Each of the two jaws on a robot's claw has a pair of long outer plates. This part is the gripping core between them. Take the jaw's pivot as datum, x towards the tip, y away from the object.

- It hangs on four posts with M3 studs, two from each side, at (26, 0.7) and (69, 0.5). Their ends stand 12 mm either side of the jaw's middle.
- Its biting edge follows the outer plates: an arc through (85, -24.5), (54, -0.4) and (27, -5.6).
- Keep 20 mm clear round the pivot for the claw's servo.
- It holds 100 g with about 1 N; a stalled servo presses with 10 N at the tip.
- It must grip smooth and uneven things, and not cut fingers.
- Every gram counts at the end of the arm.
- 2,000 a year.

Four narrow gripping edges across a jaw hold an odd-shaped object steadier than two, and the outer plates already give two. I get the inner pair from one blank of 2 mm 5052-H32: two side plates joined by a web, 24 mm over all, so that each lies against the ends of its posts.

The web runs along the back, away from the object, and leaves the mouth open. It is 37.5 mm long and holds the side plates parallel. Each plate takes its two studs in 3.2 mm holes, with the nuts inside the channel.

The bite is a zigzag of eleven teeth along the arc, cut by the laser with the outline. Its corners are rounded to 1 mm, which still catches an edge but spares a finger. The side plates start at x = 21.5, clear of the servo. The web has two 6 mm holes. Tumbling takes the burr off before anodising.

The teeth and the tip get a 0.5 mm coat of rubber, brushed on over a primer after anodising. Where friction alone carries the 100 g, 1 N from each jaw needs a coefficient of 0.98 / (2 x 1) = 0.49; bare anodised aluminium on smooth plastic or glass gives about 0.3, which holds some 60 g. With the rubber, at a coefficient of 0.6, it holds 120 g. The coat laps 1 mm onto the plates' faces, short of the posts and nuts, and adds about 0.4 g. I ask the outer plates' designer for the same coat on theirs; without it the inner edges stand 0.5 mm proud and the jaw is back to two.

The part in build123d (millimetres):

```python
"""Jaw channel. The two inner serrated plates of a jaw, bent from one blank."""

import math
from build123d import *

SIDES = (-1, 1)  # either way from the middle
SHEET = 1.5  # a thinner sheet, not this part's; every inside bend radius is one thickness
PLATE = 2  # this part's sheet
FOLD, PLATE_FOLD = 2 * SHEET, 2 * PLATE  # outside bend radii
M3_CLOSE = 3.2
CHANNEL_HALF = 12
JAW_POSTS = [(26, 0.7), (69, 0.5)]
JAW_BACK = [(21.5, 20), (75.5, 12.5)]
JAW_TIP = [(96.5, -21.5, 3), (93.5, -26.5, 2)]
JAW_BITE, BITE_TEETH, BITE_DEPTH = [(85, -24.5), (54, -0.4), (27, -5.6)], 11, 1.5  # three points of the serrated arc


def outline(*corners, radius=0):
    """A polygon with rounded corners; a third number is that corner's own radius."""
    with BuildSketch() as shape:
        with BuildLine():
            FilletPolyline(*[c[:2] for c in corners], radius=[c[2] if len(c) > 2 else radius for c in corners], close=True)
        make_face()
    face = shape.face()
    return face if face.normal_at().Z > 0 else -face


def holes(diameter, *spots):
    with Locations(*spots):
        Circle(diameter / 2, mode=Mode.SUBTRACT)


def bend(outer, start, end, thickness, angle=90):
    """Adds a bend along start to end, an edge of the sheet that lies under the plane outer, on the edge's right.
    Gives the flange's outer face: x along the edge, y from the sharp corner."""
    a, b = outer.from_local_coords(start), outer.from_local_coords(end)
    along, normal = (b - a).normalized(), outer.z_dir
    hinge = Axis(a - normal * 2 * thickness, -along)
    revolve(Face(Wire.make_polygon([a, b, b - normal * thickness, a - normal * thickness])), hinge, angle)
    zero = a - along * along.dot(a - outer.origin) - normal.cross(along) * 2 * thickness * math.tan(math.radians(angle / 2))
    return Plane(Vertex(zero).rotate(hinge, angle).center(), x_dir=along, z_dir=normal.rotate(hinge, angle))


def lip(x0, x1, depth, fold=FOLD, radius=2):
    """A plain flange, from the end of its bend."""
    return outline((x0, fold), (x1, fold), (x1, depth, radius), (x0, depth, radius))


def jaw_bite():
    """The serrated edge, from the tip to the root. It is drawn bare; 0.5 mm of rubber is brushed on after anodising."""
    arc = Edge.make_three_point_arc(*JAW_BITE)
    spots = [arc.position_at(k / (2 * BITE_TEETH)) for k in range(2 * BITE_TEETH + 1)]
    spots = [p + (p - arc.arc_center).normalized() * (k % 2 * BITE_DEPTH - 0.4) for k, p in enumerate(spots)]
    return [(p.X, p.Y, 1) for p in spots]


heel, toe = Vector(JAW_BACK[0]), Vector(JAW_BACK[1])
along = (toe - heel).normalized()
inward = Vector(along.Y, -along.X) * PLATE_FOLD
start, end = [tuple(p + inward)[:2] for p in (heel + along * 16, toe - along * 1)]
face, (x, y) = Plane.XY.offset(CHANNEL_HALF), JAW_POSTS[0]
with BuildPart() as channel:
    with BuildSketch(face):
        add(outline((x - 4.5, y + 4, 3), (start[0], start[1] - 3, 1), start, end, (end[0], end[1] - 1.5, 1), (80, 5.1, 2), *JAW_TIP, *jaw_bite(), (x - 4.5, y - 7.2, 1.5)))
        holes(M3_CLOSE, *JAW_POSTS)
    extrude(amount=-PLATE)
    back, x0, x1 = bend(face, start, end, PLATE), along.dot(Vector(start)), along.dot(Vector(end))
    extrude(back * lip(x0, x1, CHANNEL_HALF, PLATE_FOLD, 0), amount=-PLATE)
    mirror(about=Plane.XY)
    with BuildSketch(back), Locations(*[((x0 + x1) / 2 + i * 9, CHANNEL_HALF) for i in SIDES]):
        Circle(3)
    extrude(amount=-PLATE, mode=Mode.SUBTRACT)

result = channel.part
```
